Two arms with suction cups are swung through 90° by this shaft, which crosses a robot gripper's frame. Counting from the frame's middle, it turns in plain bushes, 40 mm bore and 20 mm long, between 240 and 260 mm on either side. The arms sit against its end faces at -340 and +285 mm, each with two M8 screws 20 mm apart across the axis. A hollow vane drive with a 40 mm bore surrounds it from -238 to -125 mm, turns it through a 12 x 8 x 40 mm key centred at -190, and gives 20 N m. An M6 set screw in the drive's hub, at -132 mm, keeps the shaft from sliding endways. The cups are about 630 mm off the axis and should land together. The gripper's weight counts against the robot's payload. Demand is 1,000 a year.

What could go wrong is twist: the drive sits near one end, so the far cup would lag. With 475 mm of 40 mm aluminium between key and far end, 20 N m twists the shaft by 1.5 mrad, under 1 mm at the cup. A 20 mm shaft would give sixteen times that.

So the bushes' 40 mm runs the whole length, with no steps. I saw 6061-T6 round bar to 625 mm and grind it centreless to 39.90 mm, which anodising brings to 39.95 mm. Solid steel would weigh nearly three times as much for no need.

Bare aluminium would wear in the bushes, so the surface is hard anodised, 0.05 mm thick. Half of the layer grows outward, which adds 0.05 mm to the diameter. The key seat is milled 5 mm deep. Each end face has two M8 threads, 18 mm deep; the arms have 9 mm holes for them, so friction carries the turning torque. Two screws 10 mm off the axis, at 16 kN each and a friction of 0.1, hold 32 N m against 20. A single central one would hold about half of that, and nothing would stop the arm if it slipped. The holes leave 0.5 mm round each screw, so an arm can sit 0.05 rad off either way, which is about 30 mm at the cup and far more than the twist. For the cups to land together, both arms must be held against one straight bar while their screws are tightened.

The part in CadQuery (millimetres):

```python
"""Swivel shaft."""

import math
import cadquery as cq

play = 0.05  # off the shaft's diameter, so that it turns in its bushes
pitch = {8: 1.25}
key_w, key_sunk, key_length = 12, 5, 40  # DIN 6885 A
bridge_w = 480
swivel_d = 40
swivel_x = (-340, 285)


def tapped(body, face, spots, m, depth):
    """Blind threads, drilled three pitches deeper."""
    p = pitch[m]
    core, end = (m - p) / 2, depth + 3 * p
    tool = (
        cq.Workplane("XZ")
        .polyline([(0, -end - core * math.tan(math.radians(20))), (core, -end), (core, -depth), (m / 2, -depth), (m / 2, 0), (0, 0)])
        .close()
        .revolve(360, (0, 0, 0), (0, 1, 0))
        .val()
    )
    return (
        body.faces(face)
        .workplane(origin=(0, 0, 0))
        .pushPoints(spots)
        .eachpoint(lambda loc: tool.moved(loc), useLocalCoordinates=True, combine="cut")
    )


def keyseat(body, d, z):
    """In a shaft along Z, toward +X."""
    seat = (
        cq.Workplane("YZ", origin=(d / 2 - key_sunk, 0, z))
        .slot2D(key_length, key_w, 90)
        .extrude(d / 2)
    )
    return body.cut(seat)


side_x = bridge_w / 2
blade_screws = [(-10, 0), (10, 0)]
swivel_key = -side_x + 50

shaft = (
    cq.Workplane("XY", origin=(0, 0, swivel_x[0]))
    .circle((swivel_d - play) / 2)
    .extrude(swivel_x[1] - swivel_x[0])
)
shaft = tapped(shaft, "<Z", blade_screws, 8, 18)
shaft = tapped(shaft, ">Z", blade_screws, 8, 18)
result = keyseat(shaft, swivel_d, swivel_key)
```
